- Holds two gear pinions' bearings in an aluminium block and squeezes a 1.5 mm gasket to 1.25 mm, inside a robot's forearm.
- Room across: a bay 47 x 97 mm, whose corners start to round in beside the plate. Datum: its middle, u across, v along.
- Pinion axes at (1, 21.5) and (-2, -21.5). Bearings 28 mm outside; their outer rings reach in to 22.7 mm, flush with the plate's back.
- A lock nut, 17 mm across flats, turns in front of each inner ring.
- The block has M5 threads at u = 0, v = -41, 0 and 41.
- Two 90 mm gear wheels turn 6.5 mm ahead of the bearing faces at v = 0, leaving |u| < 6 free between them.
- Thrust: up to 1.5 kN from each pinion.
- Runs in grease. 60 a year.

The wheels leave 6.5 mm in front of the bearings, so the plate has to be thin and strong: 4.76 mm mild steel, laser cut flat, with 1.7 mm left to the wheels. The middle screw's head stands in the free strip between them.

Each 23.5 mm hole covers the bearing's outer ring by 2.25 mm all round, and clears the corners of the turning nut by 1.9 mm.

Taken as a simple beam between screws 41 mm apart, 1.5 kN gives 15,400 N mm. Beside the hole 21.5 mm of width is left, so the stress is about 190 MPa, under the steel's 235.

At 45 x 95 mm the plate has 1 mm of play on every side of the bay, which also clears the rounding. The gasket does the sealing, so the edge needn't fit closely. Grease keeps off rust; it stays unpainted.

CAD program (build123d, mm):

```python
"""Pinion plate. u runs along x and v along y; the bay's middle is at x = -86.5, y = 0, and the plate's back lies on z = 0."""

from collections import namedtuple
from build123d import *

PLATE_5 = 4.76
PITCH = {3: 0.5, 4: 0.7, 5: 0.8, 6: 1, 8: 1.25, 10: 1.5, 12: 1.75, 16: 2, 18: 1}  # M18 x 1 is a fine thread
CLEAR = {3: 3.4, 4: 4.5, 5: 5.5, 6: 6.6, 8: 9, 10: 11, 12: 13.5, 16: 17.5}
LEAD_IN = 0.5
WAYS = {"+X": (1, 0, 0), "-X": (-1, 0, 0), "+Y": (0, 1, 0), "-Y": (0, -1, 0), "+Z": (0, 0, 1), "-Z": (0, 0, -1)}
Cut = namedtuple("Cut", "kind way start end points size")


def corners(length, width, at=(0, 0)):
    return [(at[0] + i * length / 2, at[1] + j * width / 2) for i, j in ((-1, -1), (1, -1), (1, 1), (-1, 1))]


CHEEK_OUTER = -110
BAY = (208, 97)
BAY_FLOOR = -63
HYPOID_OFFSET = 21.5
WRIST_MOTORS_AT = J5_MOTOR_AT, J6_MOTOR_AT = (-85.5, HYPOID_OFFSET), (-88.5, -HYPOID_OFFSET)
BAY_MIDDLE, BAY_DEPTH = ((CHEEK_OUTER + BAY_FLOOR) / 2, 0), BAY_FLOOR - CHEEK_OUTER
PINION_PLATE_SCREWS = [(BAY_MIDDLE[0], z) for z in (-41, 0, 41)]
FROM_TOP = (Align.CENTER, Align.CENTER, Align.MAX)


def spot(way, level, point=(0, 0)):
    """A place on the plane at `level`, its z pointing along `way`."""
    origin = list(point)
    origin.insert("XYZ".index(way[1]), level)
    return Plane(origin=origin, x_dir=(0, 1, 0) if way[1] == "X" else (1, 0, 0), z_dir=WAYS[way]).location


def spots(way, level, points):
    return [spot(way, level, point) for point in points]


def shape(points, radius=0, plane=Plane.XY):
    """A sketched polygon with rounded corners."""
    with BuildSketch(plane, mode=Mode.PRIVATE) as sketch:
        turning = sum(a[0] * b[1] - a[1] * b[0] for a, b in zip(points, [*points[1:], points[0]]))
        Polygon(*(points if turning > 0 else points[::-1]), align=None)
        if radius:
            fillet(sketch.vertices(), radius)
    return sketch.sketch


def slab(points, start, end, radius=0, axis="Z", mode=Mode.ADD):
    """A polygon on the two other axes, extruded from start to end."""
    plane = {"X": Plane.YZ.offset(start), "Y": Plane.XZ.offset(-start), "Z": Plane.XY.offset(start)}[axis]
    extrude(shape(points, radius, plane), end - start, dir=WAYS["+" + axis], mode=mode)


def machine(cuts):
    """Takes the machined features out of the part in work."""
    for kind, way, start, end, points, size in cuts:
        depth, places = abs(end - start), spots(way, start, points)
        if kind in ("face", "pocket"):
            for place in places:
                extrude(shape(corners(*size[:2]), size[2], Plane(place)), -depth, mode=Mode.SUBTRACT)
            continue
        if kind == "recess":
            with BuildSketch(*places, mode=Mode.PRIVATE) as ring:
                Circle(size[1] / 2)
                Circle(size[0] / 2, mode=Mode.SUBTRACT)
            extrude(ring.sketch, -depth, mode=Mode.SUBTRACT)
            continue
        with Locations(*places):
            Cylinder(size / 2, depth, align=FROM_TOP, mode=Mode.SUBTRACT)
            if kind == "tap":
                Cylinder(round(size - PITCH[size], 1) / 2, depth + 2 * PITCH[size], align=FROM_TOP, mode=Mode.SUBTRACT)
            if kind == "seat":
                Cone(size / 2, size / 2 + LEAD_IN, LEAD_IN, align=FROM_TOP, mode=Mode.SUBTRACT)


def plate(outline, thickness, radius=0, cuts=()):
    with BuildPart() as part:
        slab(outline, 0, thickness, radius)
        machine(cuts)
    return part.part


over = -1
thickness = PLATE_5
radius = 2
bore = 23.5

result = plate(corners(BAY_DEPTH + 2 * over, BAY[1] + 2 * over, BAY_MIDDLE), thickness, radius,
             [Cut("bore", "+Z", thickness, 0, WRIST_MOTORS_AT, bore), Cut("bore", "+Z", thickness, 0, PINION_PLATE_SCREWS, CLEAR[5])])
```
